A bundle of thin cables, 10 mm thick, rolls round the inside of a raw aluminium casting as a robot's forearm turns ±180°, and it needs a smooth wall to slide on. Measured forward from the elbow axis, the round chamber is 116 mm across from 64 to 176 mm, with 4 mm fillets at both ends, and it can only be entered through a 111 mm opening at its front. Two cable openings must stay free, with angles counted from the robot's left upward: one from 41° to 69°, between 80 and 96 mm, and one from 116° to 162°, between 80 and 112 mm; 500 are needed a year, for dry use at up to 45 °C. At these openings the chamber's wall is hollowed out from 64 to 104 mm, over 22° to 75° and 105° to 158°. From the second opening, cables also run to a 16 mm hole in the rear wall, at 139° and 56 mm from the chamber's axis.

The wall has to be slippery, thin and flexible enough to pass an opening smaller than itself. I use 1 mm self-adhesive PET film, laser cut flat and rolled warm. It is curled up to pass the 111 mm opening, then springs out to 115.9 mm against the wall.

The strip runs from 68 to 172 mm, so it ends where the fillets begin and lies flat. Its ends meet at 190° with a gap of 2°, about 2 mm, which is enough for a cast bore down to 115.4 mm. A raw casting can be tighter than that, so the strip is first tried in place with its backing on, and the end at 191° is trimmed until the 2 mm gap is back. That seam leaves 23° of full-width film beside the nearest opening.

Both openings are cleared by notches from the rear edge. One spans 40° to 70° and reaches to 102 mm, the other 108° to 166° and 114 mm. The second also lets the cables through to the hole in the rear wall. From 22° to 40°, 18 mm of film spans the hollow with no wall behind it; the backing stays on there, so that no bare glue faces the cables. At least 58 mm of film stays whole in front of them, which holds the strip together as it is handled.

The part in CadQuery (millimetres):

```python
"""Chamber liner."""

import cadquery as cq

CHAMBER_BACK, CHAMBER_FRONT, CHAMBER_R = 64, 176, 58  # room for the roll loop
LINER_T, LINER_GLUE = 1, 0.05  # slide film between the rolling loops and the raw casting
r, low, high = CHAMBER_R - LINER_GLUE, CHAMBER_BACK + 4, CHAMBER_FRONT - 4
seam = 190
notches = [(40, 70, 34), (108, 166, 46)]
LINER_GAP = 2  # degrees


def sector(first, last, inner, outer, top):
    return (
        cq.Workplane("XZ")
        .polyline([(inner, low), (outer, low), (outer, top), (inner, top)])
        .close()
        .revolve(last - first, (0, 0), (0, 1))
        .rotate((0, 0, 0), (0, 0, 1), first)
    )


result = sector(seam + LINER_GAP / 2, seam + 360 - LINER_GAP / 2, r - LINER_T, r, high)
for first, last, depth in notches:
    result = result.cut(sector(first, last, r - 5, r + 5, low + depth))
```
